This lid closes the electronics bay on top of a hospital robot. 300 a year.

Datum: the robot's middle, x toward the user; top face at z = 0.

- Body outline: 560 x 760, corners of radius 100.
- A separate band is bonded below the rim. Its top is flat from 5 to 19 inside the outline. It is level to y = ±272, then falls at 24 degrees.
- A metal frame is bonded below, its top at z = −4.9.
- Stop button at (72, −228): 22 mm mounting, head 40 across and 39 high. Things laid on the lid must not press it, yet a hand must reach it at once.
- Screen: two 16 mm spacers at (153.5, −137 and −57), and a cable grommet of 18 at y = −25.
- Loudspeaker: 26 mm opening at (−183, 0), M4 screws at y = ±18.5.
- Microphone, 9 mm: (164, −355).
- Wiped daily; people lean on it.

One vacuum-formed sheet of ABS, painted, gives a top without seams that is quick to wipe. The sheet is 4.8 mm, since hands and parcels rest on it; the frame below backs the flat part.

The stop button sits in a dish, 42 mm deep, so its head ends 3 mm below the top. The dish is 54 mm wide at its floor and 68 at its mouth, which leaves at least 10 mm round the head for fingers and gives the tool its draft. It has no drain, so it must be wiped dry.

Forming thins the dish: its surface is 10,450 mm² and its mouth 3,630 mm², so the sheet averages about 1.7 mm there, and is drawn so. A plug pushes the sheet in, or the floor would come out thinner still. Even 1.7 mm is too little under a button that is struck. So a ring of 3 mm ABS, 44 mm across with a 22.3 mm hole, is bonded under the dish's floor, and the button's nut clamps on it. With 0.1 mm of glue, floor and ring are 4.8 mm thick together, as much as the flat sheet.

The ends fall at 24 degrees, as the band does, with a crease of 16 mm radius. The lid is trimmed 9 mm inside the outline. It thus overlaps the band's flat by 10 mm, enough for a continuous glue line.

The router cuts the openings from above. Only the microphone's hole is drilled square to the slope, in a jig.

CAD program (build123d, mm):

```python
"""Lid. Here z = 0 is the ground under the robot's middle, so the top face, the brief's z = 0, lies at z = 1235."""

import functools
import math
from build123d import *

CLEAR = {3: 3.4, 4: 4.5, 6: 6.6, 8: 9}  # clearance holes, ISO 273
BOND = 0.1
WIDTH, LENGTH, CORNER = 560, 760, 100
HALF_W, HALF_L = WIDTH / 2, LENGTH / 2
LID_TOP, LID_WALL, LID_INSET, LID_CREASE_Y, LID_SLOPE, LID_CREASE = 1235, 4.8, 9, 272, 24, 16
BAND_Z = 1160
DISH_AT, DISH_D, DISH_FLOOR_D, DISH_DEEP = (72, -228), 68, 54, 42
DISH_WALL = 1.7  # what forming leaves of the sheet there, on average
GRILLE_AT = (-183, 0)
GRILLE_SCREW_Y = 18.5
SOUND_D = 26
MICROPHONE_AT, MICROPHONE_D = (164, -355), 9
SCREEN_AT = (165, -97)
FOOT_SCREW_X = 153.5
FOOT_PITCH = 80
SCREEN_CABLE, SPACER = (153.5, 72, 14), (16, 6.4, 8)
FOOT_HOLES = [(FOOT_SCREW_X, SCREEN_AT[1] + s * FOOT_PITCH / 2) for s in (-1, 1)]
STOP_HOLE = 22.3
STOP_RING = (44, 3)  # backs the dish's floor: diameter and thickness
UP = (0, 0, 1)
HANGING = (Align.CENTER, Align.CENTER, Align.MAX)
SIDES = (-1, 1)


def tan(degrees):
    return math.tan(math.radians(degrees))


def grid(dx, dy, at=(0, 0)):
    """The corners of a rectangle; a pitch of 0 gives two points."""
    return sorted({(at[0] + i * dx / 2, at[1] + j * dy / 2) for i in SIDES for j in SIDES})


def facing(point, way):
    """A place at point whose z looks along way."""
    return Plane(origin=point, z_dir=way).location


def level(points, z, way=UP):
    return [facing((x, y, z), way) for x, y in points]


def drill(places, d, depth, point=False):
    """Holes in the part that is open, down the z of each place; point leaves the cone of a 118 degree drill."""
    with Locations(*places):
        Cylinder(d / 2, depth, align=HANGING, mode=Mode.SUBTRACT)
        if point:
            with Locations((0, 0, -depth)):
                Cone(0, d / 2, 0.3 * d, align=HANGING, mode=Mode.SUBTRACT)


def near(shapes, *points):
    return [shapes.sort_by_distance(Vector(*p))[0] for p in points]


def beside(points, distance):
    """The polyline that runs this far to the left of points."""
    ways = [(Vector(*b) - Vector(*a)).normalized() for a, b in zip(points, points[1:])]
    lefts = [Vector(-w.Y, w.X) for w in ways]
    moved = [Vector(*p) + (a + b) * (distance / (1 + a.dot(b))) for p, a, b in zip(points, lefts[:1] + lefts, lefts + lefts[-1:])]
    return [(p.X, p.Y) for p in moved]


def plan(inset=0):
    with BuildSketch() as outline:
        RectangleRounded(WIDTH - 2 * inset, LENGTH - 2 * inset, CORNER - inset)
    return outline.sketch


def roof(points, crease, sink=0):
    """All that lies under a roof, given by (y, z) from its ridge outward, which runs on past the body; sink lowers it along its normal."""
    (y0, z0), (y1, z1) = points[-2:]
    reach = HALF_L + 40
    half = [*points[:-1], (reach, z0 + (z1 - z0) * (reach - y0) / (y1 - y0))]
    line = beside([*half[::-1], *[(-y, z) for y, z in half]], sink)
    low = line[0][1] - 100
    with BuildPart() as under:
        with BuildSketch(Plane.YZ) as section:
            Polygon(*line, (line[-1][0], low), (line[0][0], low), align=None)
            fillet(near(section.vertices(), *line[1:-1]), crease - sink)
        extrude(amount=HALF_W + 40, both=True)
    return under.part


LID_ROOF = [(LID_CREASE_Y, LID_TOP), (HALF_L, LID_TOP - (HALF_L - LID_CREASE_Y) * tan(LID_SLOPE))]
MICROPHONE = Pos(*MICROPHONE_AT, LID_TOP - (-MICROPHONE_AT[1] - LID_CREASE_Y) * tan(LID_SLOPE)) * Rot(LID_SLOPE, 0, 0)
LID_SCREW_HOLES = grid(0, 2 * GRILLE_SCREW_Y, GRILLE_AT)
SCREEN_HOLE = (SCREEN_CABLE[0], SCREEN_AT[1] + SCREEN_CABLE[1])
LID_OPENINGS = [(SPACER[0] + 0.5, FOOT_HOLES), (SCREEN_CABLE[2] + 5, [SCREEN_HOLE]), (SOUND_D, [GRILLE_AT])]


@functools.cache
def lid_body(sink):
    """All under the lid's top (sink 0) or its underside, with the stop button's dish."""
    flare = (DISH_D - DISH_FLOOR_D) / 2 / DISH_DEEP
    dish_sink = min(sink, DISH_WALL)  # the dish is thinner than the rest
    wall = beside([(0, LID_TOP - DISH_DEEP), (DISH_FLOOR_D / 2, LID_TOP - DISH_DEEP), (DISH_D / 2 + flare * 10, LID_TOP + 10)], -dish_sink)
    with BuildPart() as body:
        add(roof(LID_ROOF, LID_CREASE, sink))
        with BuildSketch(Plane(origin=(*DISH_AT, 0), x_dir=(1, 0, 0), z_dir=(0, -1, 0))) as section:
            Polygon(*wall, (0, wall[-1][1]), align=None)
            fillet(near(section.vertices(), wall[1]), 4 + dish_sink)
        revolve(axis=Axis((*DISH_AT, 0), UP), mode=Mode.SUBTRACT)
        mouth = body.edges().filter_by(GeomType.CIRCLE).filter_by(lambda e: (e.arc_center - Vector(*DISH_AT, LID_TOP - sink)).length < 0.1)
        fillet(mouth, LID_WALL + 3 - sink)
    return body.part


with BuildPart() as lid:
    add(lid_body(0))
    add(lid_body(LID_WALL), mode=Mode.SUBTRACT)
    with Locations((*DISH_AT, LID_TOP - DISH_DEEP - DISH_WALL)):  # the bonded ring, with its glue line
        Cylinder(STOP_RING[0] / 2, STOP_RING[1] + BOND, align=HANGING)
    extrude(Plane.XY.offset(BAND_Z) * plan(LID_INSET), amount=LID_TOP, mode=Mode.INTERSECT)
    drill(level([DISH_AT], LID_TOP), STOP_HOLE, 2 * DISH_DEEP)
    for d, points in LID_OPENINGS:
        drill(level(points, LID_TOP), d, LID_WALL)
    drill(level(LID_SCREW_HOLES, LID_TOP), CLEAR[4], DISH_DEEP)
    drill([MICROPHONE * Pos(0, 0, 1)], MICROPHONE_D + BOND, 2 * LID_WALL)

result = lid.part
```
